Design the link between a steering crank and the arm on one wheel. Both ends carry a bought rod end. Its stud is M10 × 1.5, right-hand, its tip 48 mm from the ball's centre and its thread 29 mm long; a 5 mm jam nut locks it. With the wheels straight the two ball centres are 190 mm apart, in a straight line. Toe is set here, so that length must adjust by 3 mm either way, with a spanner and in place under the vehicle.

The largest load is 2.5 kN, push or pull, when a wheel strikes a kerb at full lock. The link hangs in the wheel well's spray. We need 80 a year, four on each vehicle.

Hexagon bar gives the spanner a grip anywhere, so the link is just sawn, tapped at both ends and anodised.

It is 130 mm long. That leaves 30 mm from each end to the ball's centre, room for the jam nut and 18 mm of stud in the bar. That is 1.8 diameters, which suits threads in aluminium. The threads are 22 mm deep, so each stud can go in 4 mm further. Both are right-hand, so one end is unbolted to set the toe, in steps of 0.75 mm for half a turn.

Strength doesn't decide the size. Across 17 mm flats, less the M10 hole, 172 mm² remain, and 2,500 / 172 = 14.5 MPa. Even an M10 steel stud over the full 190 mm would buckle only at about 12 kN. The 17 mm hexagon is chosen for the 3.5 mm of wall that it leaves round the thread.

The part in build123d (millimetres):

```python
"""Tie rod."""

import functools
import math
from build123d import *

def tan(a):
    return math.tan(math.radians(a))


PITCH = {3: 0.5, 4: 0.7, 5: 0.8, 6: 1, 8: 1.25, 10: 1.5, 12: 1.75, 14: 2}
KINGPIN_X = 245
STEER_TIP = (-10, 125)
CRANK_PIN = (45, 120)
TIE_GAP = 30
TIE_AF = 17
TIE_RUN = Vector(KINGPIN_X, 0) + Vector(STEER_TIP) - Vector(CRANK_PIN)
TIE_L = TIE_RUN.length - 2 * TIE_GAP


def blind(d, depth, places):
    """Blind holes that end in the drill's point."""
    with Locations(*places):
        add(drill_point(d, depth), mode=Mode.SUBTRACT)


@functools.cache
def drill_point(d, depth):
    """A tapped hole: the thread at its major diameter, then the tap drill three pitches deeper."""
    core, deep = (d - PITCH[d]) / 2, depth + 3 * PITCH[d]
    return turned([(0, 0), (d / 2, 0), (d / 2, -depth), (core, -depth), (core, -deep), (0, -deep - core / tan(59))])


def turned(profile):
    """A solid of revolution about Z from corners (radius, z)."""
    with BuildPart() as part:
        with BuildSketch(Plane.XZ) as sketch:
            Polygon(*[corner[:2] for corner in profile], align=None)
            for corner in profile:
                if len(corner) > 2:
                    fillet(sketch.vertices().sort_by_distance(corner[:2])[0], corner[2])
        revolve(axis=Axis.Z)
    return part.part


TIE_THREAD = 22
length = TIE_L

with BuildPart() as rod:
    with BuildSketch():
        RegularPolygon(TIE_AF / 2, 6, major_radius=False)
    extrude(amount=length / 2, both=True)
    blind(10, TIE_THREAD, [Pos(0, 0, length / 2), Rot(180, 0, 0) * Pos(0, 0, length / 2)])

result = rod.part
```
